The upper arm of our robot is an aluminium tube, and its wide end needs a coupling to the shoulder. Measure from the coupling plane.

The tube's end face is at 8.5 mm. Its bore there is 170 mm and 11 mm deep, down to a shoulder of 148 mm bore with room for threads. The shoulder side is a rim of 126 mm bore and 146 mm outside, with eighteen hollows for face teeth: 30° flanks, 1.6 mm high, one tooth 2 mm wider. A 3 mm clocking pin on the bore's edge must stand out 5 mm. A clamp 176 mm across grips both rims from outside, on 30° faces down to a 138 mm neck, and fills the space up to 8 mm.

A cable runs along the axis, held in a rubber bush that wants a 24 mm hole in a 4 mm wall. A brake stop loads the joint with 900 N m. The inside must stay dust-tight. 500 pieces yearly.

At 900 N m this end has to be as good as one piece with the tube, yet the tube must stay open for boring. So it is a separate part in 6061, turned, with milled teeth.

Its flange is 169.9 mm across and 11 mm thick and fills the tube's socket, with 0.05 mm all round for epoxy, which bonds and seals. Twelve M5 x 16 screws on a 158 mm circle back up the bond: the worst pulls 4 x 900 / (12 x 0.158) = 1.9 kN. Their heads are sunk 5.5 mm into the flange's front, where the clamp later covers them. One screw stands out of step with the rest, so the end fits one way only and the teeth are always clocked right.

A 4 mm web closes the bore and holds the cable's bush in a 24 mm hole. The clocking pin presses into a hole on the bore's edge.

The part in FreeCAD (millimetres):

```python
"""Upper arm root."""

import math
import FreeCAD as App
import Part
from FreeCAD import Vector

rim_r = 73  # coupling rim
neck_r = 69
bore_r = 63
rim_t = 3.3
tooth_h = 1.6  # face teeth
tooth_w = 4
gap = 8.5  # half the width of a seal band
gear_screw_r = 79
sleeve_bore_r = 12
TEETH, FLANK, WIDE_TOOTH = 18, 30, 2
CLOCK_PIN, CLOCK_PROUD = (3, 10), 5  # a pin keeps a coupling from closing in a wrong tooth
TUBE_FLANGE_T, TUBE_WEB, TUBE_SCREW_SUNK, BOND_LINE = 11, 4, 5.5, 0.05  # ends of the tubes
CAP_HEAD = 8.5  # M5, ISO 4762
CLEAR = 5.5
root_t = rim_t + (rim_r - neck_r) * math.tan(math.radians(FLANK))
socket_r, socket_z = gear_screw_r + 6, gap + TUBE_FLANGE_T
TUBE_SCREW_ANGLES = (10, *range(45, 360, 30))
Z = Vector(0, 0, 1)


def polar(r, angle):
    return r * math.cos(math.radians(angle)), r * math.sin(math.radians(angle))


def section(*corners):
    """Half a section through (radius, z)."""
    points = [Vector(r, 0, z) for r, z in corners]
    return Part.Face(Part.makePolygon(points + points[:1]))


def drill(shape, z, points, d, depth):
    """Holes down from a height."""
    return shape.cut([Part.makeCylinder(d / 2, depth, Vector(x, y, z - depth)) for x, y in points])


def tooth_width(k):
    return tooth_w + (WIDE_TOOTH if k == 0 else 0)


def tooth_gaps():
    """The spaces between the face teeth, up to z = 0."""
    run = 1 / math.tan(math.radians(FLANK))
    low, high = -tooth_h - 0.8, 1
    flanks = []
    for k in range(TEETH):
        top = tooth_width(k) / 2 + (tooth_h + low) * run
        root = tooth_width(k) / 2 + (tooth_h + high) * run
        corners = [Vector(bore_r - 2, y, z) for y, z in ((-root, high), (root, high), (top, low), (-top, low))]
        flank = Part.Face(Part.makePolygon(corners + corners[:1])).extrude(Vector(rim_r - bore_r + 4, 0, 0))
        flanks.append(flank.rotated(Vector(), Z, 360 * k / TEETH))
    base = Vector(0, 0, -tooth_h - 0.4)
    band = Part.makeCylinder(rim_r + 1, tooth_h + 0.4, base).cut(Part.makeCylinder(bore_r - 1, tooth_h + 0.4, base))
    return band.cut(flanks)


def make_tube_root():
    """Screwed into the tube's wide end, under the collar"""
    outer_r = socket_r - BOND_LINE
    # A rim with a 30 degree clamp face, and a web that takes a cable bush
    end = section(
        (sleeve_bore_r, 0.5),
        (sleeve_bore_r + 0.5, 0),
        (bore_r, 0),
        (bore_r, -tooth_h),
        (rim_r, -tooth_h),
        (rim_r, rim_t),
        (neck_r, root_t),
        (neck_r, gap),
        (outer_r, gap),
        (outer_r, socket_z - 0.6),
        (outer_r - 0.6, socket_z),
        (bore_r - 3, socket_z),
        (bore_r - 3, TUBE_WEB),
        (sleeve_bore_r, TUBE_WEB),
    ).revolve(Vector(), Z, 360)
    end = end.rotated(Vector(), Z, 180 / TEETH)  # seam between two teeth
    end = end.cut(tooth_gaps()).removeSplitter()

    d, length = CLOCK_PIN
    end = drill(end, length - CLOCK_PROUD, [(0, bore_r)], d - 0.02, length)

    tube_screws = [polar(gear_screw_r, a) for a in TUBE_SCREW_ANGLES]
    end = drill(end, socket_z, tube_screws, CLEAR, TUBE_FLANGE_T)
    end = drill(end, gap + TUBE_SCREW_SUNK, tube_screws, CAP_HEAD + 0.5, TUBE_SCREW_SUNK)
    return end


result = make_tube_root()
Part.show(result)
```
